- Holds the bearings of the sleeve that turns a robot's tool shaft. z 0 is the forearm's underside, on the shaft's axis.
- Forearm: 70 mm bore through a 12 mm floor, six M4 threads on 78 mm, the first 30° from the line to the elbow. The housing is lined up by the shaft before it is tightened, and needs 0.5 mm of shift each way.
- Bearings: an angular contact pair, 62 mm outside, 24 high together, from z −7 to 17. An M64 x 1 ring nut, 6 mm high, clamps their outer rings from below.
- Above, a 67 mm pulley flange turns at z 20, with a 49 mm hub beneath it.
- Below, a 62 mm flange on the sleeve turns between z −31 and −14.
- A cover stands 54 mm from the axis on the elbow side.
- Belt pull 300 N; 480 rpm. The tool's zero needs a fixed mark visible from below, 225° from the line to the elbow, counterclockwise as seen from above: the slit in the shaft's collar faces that way at zero.
- 200 a year.

The forearm's floor is half as thick as the bearing pair is high, so the housing reaches both ways: a spigot up through the bore and a 90 mm body below. Nearly everything on it is round, so I turn it from 6061-T6.

The spigot is 69 mm in a 70 mm bore, and the M4 screws pass through 5 mm holes; both allow the 0.5 mm of shift. The screws then hold by friction. Their heads are sunk 6 mm into the lower face.

The bearing bore is H6 and ends at a 56 mm shoulder, which the ring nut presses the pair against. The shoulder's lip ends at z 19.5, so 0.5 mm stays free under the pulley's flange. Below the thread the bore opens to 65 mm and clears the sleeve's flange by 1.5 mm all round.

The body runs down to z −33, so it shrouds that flange. A groove 0.3 mm deep in its lower face is the zero mark.

CAD program (build123d, mm):

```python
"""Quill housing."""

from math import cos, radians, sin
from types import SimpleNamespace as Sizes
from build123d import *

def polar(radius, angle, centre=(0, 0)):
    return (centre[0] + radius * cos(radians(angle)), centre[1] + radius * sin(radians(angle)))


def circle_of(count, d, start=0, centre=(0, 0)):
    """Points of a bolt circle."""
    return [polar(d / 2, start + k * 360 / count, centre) for k in range(count)]


COUNTERBORE = {4: 8, 5: 9.5, 6: 11, 8: 14, 10: 17}
LEAD_IN = 0.5
TICK_W = 1
TICK_DEPTH = 0.3
QUILL_TURN = 225
HOUSING_D, HOUSING_H = 90, 33
HOUSING_SPIGOT, HOUSING_TOP, HOUSING_CIRCLE, HOUSING_GRIP = 70, 19.5, 78, 27
HOUSING_FLOAT, HOUSING_HOLE = 1, 5  # the housing finds its place on the tool shaft, with the shaft lowered and the belt still slack, and is then screwed up
SLEEVE_BEARING = Sizes(bore=40, outer=62, width=12, shoulder=56, z=-7)  # 7908
RING_THREAD = 64
RING_H = 6


def outline(*corners):
    """A flat shape through corners (x, y) or (x, y, radius)."""
    with BuildSketch() as sketch:
        Polygon(*[c[:2] for c in corners], align=None)
        for x, y, radius in (c for c in corners if len(c) > 2 and c[2]):
            fillet(sketch.vertices().sort_by_distance((x, y, 0))[0], radius)
    return sketch.sketch


def oblong(x0, x1, y0, y1, radius=0):
    return outline((x0, y0, radius), (x1, y0, radius), (x1, y1, radius), (x0, y1, radius))


def layer(shape, z0, z1, plane=Plane.XY, mode=Mode.ADD):
    """Extrudes a flat shape between two levels of a plane."""
    extrude(plane.offset(z0) * shape, amount=z1 - z0, dir=plane.z_dir, mode=mode)


def pocket(shape, z0, z1, plane=Plane.XY):
    layer(shape, z0, z1, plane, Mode.SUBTRACT)


def bosses(points, d, z0, z1, plane=Plane.XY, mode=Mode.ADD):
    with Locations(plane.offset((z0 + z1) / 2)), Locations(*points):
        Cylinder(d / 2, abs(z1 - z0), mode=mode)


def holes(points, d, z0, z1, plane=Plane.XY):
    bosses(points, d, z0, z1, plane, Mode.SUBTRACT)


def chamfered(profile):
    """A closed profile of (diameter, z) or (diameter, z, chamfer), with its chamfers drawn out."""
    points = []
    for before, (d, z, *size), after in zip(profile[-1:] + profile, profile, profile[1:] + profile[:1]):
        for other in (before, after) if size else ():
            way = Vector((other[0] - d) / 2, other[1] - z).normalized() * size[0]
            points.append((d + 2 * way.X, z + way.Y))
        points += [] if size else [(d, z)]
    return points


def turned(profile, mode=Mode.ADD):
    """Revolves a profile of diameters and heights about z."""
    revolve(Plane.XZ * outline(*[(d / 2, z) for d, z in chamfered(profile)]), Axis.Z, mode=mode)


HOUSING_SCREWS = circle_of(6, HOUSING_CIRCLE, 30)
RING_Z = SLEEVE_BEARING.z - RING_H
RING_MOUTH = RING_Z - 1
RING_RELIEF = Sizes(d=RING_THREAD + 0.4, z0=SLEEVE_BEARING.z - 1.5, z1=SLEEVE_BEARING.z + 1)
SLEEVE_BEARING_TOP = SLEEVE_BEARING.z + 2 * SLEEVE_BEARING.width
HOUSING_PROFILE = [(RING_THREAD + 1, -HOUSING_H, LEAD_IN), (HOUSING_D, -HOUSING_H, LEAD_IN), (HOUSING_D, 0, 2), (HOUSING_SPIGOT - HOUSING_FLOAT, 0),
                   (HOUSING_SPIGOT - HOUSING_FLOAT, HOUSING_TOP, 1), (SLEEVE_BEARING.shoulder, HOUSING_TOP), (SLEEVE_BEARING.shoulder, SLEEVE_BEARING_TOP),
                   (SLEEVE_BEARING.outer, SLEEVE_BEARING_TOP), (SLEEVE_BEARING.outer, RING_RELIEF.z1), (RING_RELIEF.d, RING_RELIEF.z1),
                   (RING_RELIEF.d, RING_RELIEF.z0), (RING_THREAD, RING_RELIEF.z0), (RING_THREAD, RING_MOUTH), (RING_THREAD + 1, RING_MOUTH - 0.5)]

with BuildPart() as part:
    turned(HOUSING_PROFILE)
    holes(HOUSING_SCREWS, COUNTERBORE[4], -HOUSING_H, -HOUSING_GRIP)
    holes(HOUSING_SCREWS, HOUSING_HOLE, -HOUSING_GRIP, 0)
    pocket(Rot(0, 0, QUILL_TURN) * oblong(0, HOUSING_D, -TICK_W / 2, TICK_W / 2), -HOUSING_H, TICK_DEPTH - HOUSING_H)  # at zero it faces the collar's slit

result = part.part
```
